A robot's beam rests on a horizontal plate, 25 mm thick, that reaches 545 mm outward from the top of a steel column. This part is welded into the corner below the plate, on the middle of the column's 120 mm wide outer face, and keeps the plate from drooping. Take the corner between column face and plate underside as the datum. The worst load is equal to 3 kN downward at 510 mm out, repeated as the robot travels. Levelling screws hang below the plate in two rows, leaving 43 mm between them for this part. The shop needs 400 a year.

Bending grows from the tip toward the column, so the depth should too. I cut the brace from 15 mm S235 plate, 545 mm long, 335 mm deep at the column and 18 mm at the tip, with a curved lower edge. Laser cutting makes the curve as cheaply as a straight line, and the steel welds to both neighbours.

Taking the brace alone, the stress peaks near 450 mm out, where it is about 46 mm deep: 3,000 × 60 × 6 / (15 × 46²) ≈ 34 MPa. That is low, because this part is there for stiffness.

Near the column there is depth to spare, so a triangular window removes the middle. It leaves a 53 mm chord under the plate and a strut at least 31 mm wide. Screw heads in the window's rounded corners hold the blank down while its edges are broken.

CAD program (CadQuery, mm):

```python
"""Brace."""

import cadquery as cq

BRACE_L, BRACE_H, BRACE_T, BRACE_TIP, BRACE_ARC = 545, 335, 15, 18, (235, -148)
BRACE_WINDOW = [(62, -53, 6), (62, -222, 5), (325, -53, 6)]  # corners (u, v, radius)

window = (
    cq.Workplane("XZ")
    .polyline([(u, v) for u, v, _ in BRACE_WINDOW])
    .close()
    .extrude(BRACE_T / 2, both=True)
)
for u, v, radius in BRACE_WINDOW:
    window = window.edges(cq.selectors.NearestToPointSelector((u, 0, v))).fillet(radius)

brace = (
    cq.Workplane("XZ")
    .moveTo(BRACE_L, -BRACE_TIP)
    .lineTo(BRACE_L, 0)
    .lineTo(0, 0)
    .lineTo(0, -BRACE_H)
    .lineTo(8, -BRACE_H)
    .threePointArc(BRACE_ARC, (BRACE_L, -BRACE_TIP))
    .close()
    .extrude(BRACE_T / 2, both=True)
    .cut(window)
)

result = brace
```
